In a diaphragm air pump, this part links a turning eccentric to the middle of the diaphragm. The eccentric's journal is 5 mm across and 4.4 mm long, runs 0.8 mm off its shaft's centre at about 3050 rpm, and is greased. The diaphragm's underside lies 15.85 mm from the journal's axis. Its middle is 1 mm thick with a 3.6 mm hole, and must be held squeezed to 0.75 mm under a clamp plate 7 mm across, 1.2 mm thick, with a 1.9 mm countersunk hole. Nothing but the diaphragm guides the upper end. Air pressure loads the part with up to 5 N, push and pull, and 10,000 are used each year.

Acetal runs well on greased brass, so the eye needs no separate bush. Its bore is 5.16 mm, for 0.16 mm of clearance, and it is 3 mm wide. The journal's surface moves at π x 5 x 3050 / 60, about 0.8 m/s, which is why the grease matters.

Strength is easy: 5 N on the 3 x 3 mm shank is under 0.6 MPa, and the eye's two walls, 1.5 mm each, have about the same area.

At the top, a 7 mm head supports the diaphragm over the same width as the clamp plate. A 3.6 mm spigot rises 0.75 mm above it. The clamp plate lands on this spigot, so the screw can't crush the rubber further. A 1.35 mm pilot, 4.6 mm deep, takes a 1.7 mm thread-forming screw, inside a neck of 4 mm. The piece is injection moulded. The mould opens along the eye's bore and parts the round head across its middle, with a slide for the pilot, which runs at right angles to the bore.

The model, in OpenSCAD:

```openscad
// Rod.

$fn = 96;

GASKET_GAP = 0.75;
MOTOR_DROP = 16.6;
PISTON_D = 7;
SPIGOT_D = 3.6;
JOURNAL_D = 5;
ROD_T = 3;
ROD_L = MOTOR_DROP - GASKET_GAP;
EYE_D = JOURNAL_D + 3.2;
SMALL_PILOT = 1.35;
eps = 0.01;

module eye_and_shank() {
    rotate([90, 0, 90])
        linear_extrude(ROD_T, center = true)
            difference() {
                union() {
                    circle(d = EYE_D);
                    translate([-1.5, 0]) square([3, ROD_L - 5]);
                }
                circle(r = JOURNAL_D / 2 + 0.08);
            }
}

module piston() {
    rotate_extrude()
        polygon([
            [0, -6], [1.5, -6], [2, -5], [2, -1.9],
            [PISTON_D / 2, -1.1], [PISTON_D / 2, 0], [0, 0]
        ]);
    // limits the diaphragm's squeeze
    translate([0, 0, -eps]) cylinder(d = SPIGOT_D, h = GASKET_GAP + eps);
}

difference() {
    union() {
        eye_and_shank();
        translate([0, 0, ROD_L]) piston();
    }
    translate([0, 0, ROD_L + GASKET_GAP - 4.6])
        cylinder(d = SMALL_PILOT, h = 4.6 + eps);
}
```
